A model locomotive's wheels have metal tyres at opposite polarity on a common steel axle. This part joins tyre, axle and crankpin. Distances run outward from the tyre's back.

- Tyre: 6.8 mm bore, 2.1 mm wide, with a lip 0.3 mm thick and 6 mm in bore at the back.
- Axle end: 1.23 mm over its knurl.
- Crankpin: 1.9 mm from the axis, 0.83 mm over its knurl, 1.8 mm deep. The nearest coupling rod's inner face is at 2.35 mm.
- The frame's side is at -0.75 mm; leave 0.3 mm of side play.
- It must insulate, and hold all three firmly for good.
- It should look like a red wheel with 14 spokes and a balance weight opposite the crank.

We need 80,000 a year.

Insulation, colour and three press fits point to a tough plastic, so the centre is moulded in red nylon. Everything opens along the axle, which lets a plain two-plate mould form the spokes.

The rim is 6.88 mm across, 0.08 mm over the tyre's bore, with a taper at the back to lead it in against the lip. The hub stands 0.45 mm behind the tyre and leaves the 0.3 mm of play to the frame. The crank boss rises to 2.3 mm, so the rod clears it by 0.05 mm.

Holes of 1.2 and 0.8 mm are each 0.03 mm under their knurled pins, with 0.9 mm of nylon between them. The web round the crank is solid from the lip to the front face, since the pin's load enters there. Spokes are 0.35 mm wide and 1.05 mm deep, and the balance weight is a solid segment opposite the crank.

The part in OpenSCAD (millimetres):

```openscad
// Wheel centre.

$fn = 96;

GAP = 0.05;  // the hub's front stands so far out beyond the tyre's
CENTRE_R = 3.4;
RIM_R = 2.95;
HUB_R = 1.25;
TYRE_W = 2.1;
LIP_T = 0.3;
TIGHT = 0.08;
SPOKES = 14;
SPOKE_W = 0.35;
WEIGHT = [2.4, 20];
BOSS_H = 2.3;  // from the tyre's back; the hubs leave 0.3 of side play each way
HUB_BACK = 0.45;
SEAT_D = 1.2;
CRANK = 1.9;
PIN_SHANK = 0.8;

eps = 0.01;

r = CENTRE_R + TIGHT / 2;
weight_at = WEIGHT[0];
weight_r = WEIGHT[1];

module rim() {
    rotate_extrude()
        polygon([
            [RIM_R, LIP_T],
            [CENTRE_R - 0.2, LIP_T],
            [r, LIP_T + 0.35],
            [r, TYRE_W],
            [RIM_R, TYRE_W]
        ]);
}

module hub() {
    rotate_extrude()
        polygon([
            [0, -HUB_BACK],
            [1, -HUB_BACK],
            [HUB_R, 0.1],
            [HUB_R, TYRE_W - 0.05],
            [HUB_R - 0.1, TYRE_W + GAP],
            [0, TYRE_W + GAP]
        ]);
}

module spokes() {
    for (i = [0 : SPOKES - 1])
        rotate([0, 0, (i + 0.5) * 360 / SPOKES])
            translate([(HUB_R + RIM_R) / 2, 0, 0.9 + 1.05 / 2])
                cube([RIM_R - HUB_R + 0.3, SPOKE_W, 1.05], center = true);
}

// balance weight and crank
module weight() {
    translate([0, 0, LIP_T])
        linear_extrude(TYRE_W - LIP_T)
            difference() {
                circle(r = RIM_R + 0.1);
                translate([weight_r - weight_at, 0])
                    circle(r = weight_r, $fn = 720);
            }
}

module crank() {
    translate([CRANK, 0, LIP_T])
        linear_extrude(TYRE_W - LIP_T)
            square([2.3, 1.7], center = true);
}

module boss() {
    translate([CRANK, 0, LIP_T])
        cylinder(d = 1.8, h = BOSS_H - LIP_T);
}

module seat() {
    translate([0, 0, -HUB_BACK - eps])
        cylinder(d = SEAT_D, h = HUB_BACK + BOSS_H + 2 * eps);
}

module pin_hole() {
    translate([CRANK, 0, 0])
        cylinder(d = PIN_SHANK, h = BOSS_H + eps);
}

difference() {
    union() {
        hub();
        spokes();
        rim();
        weight();
        crank();
        boss();
    }
    seat();
    pin_hole();
}
```
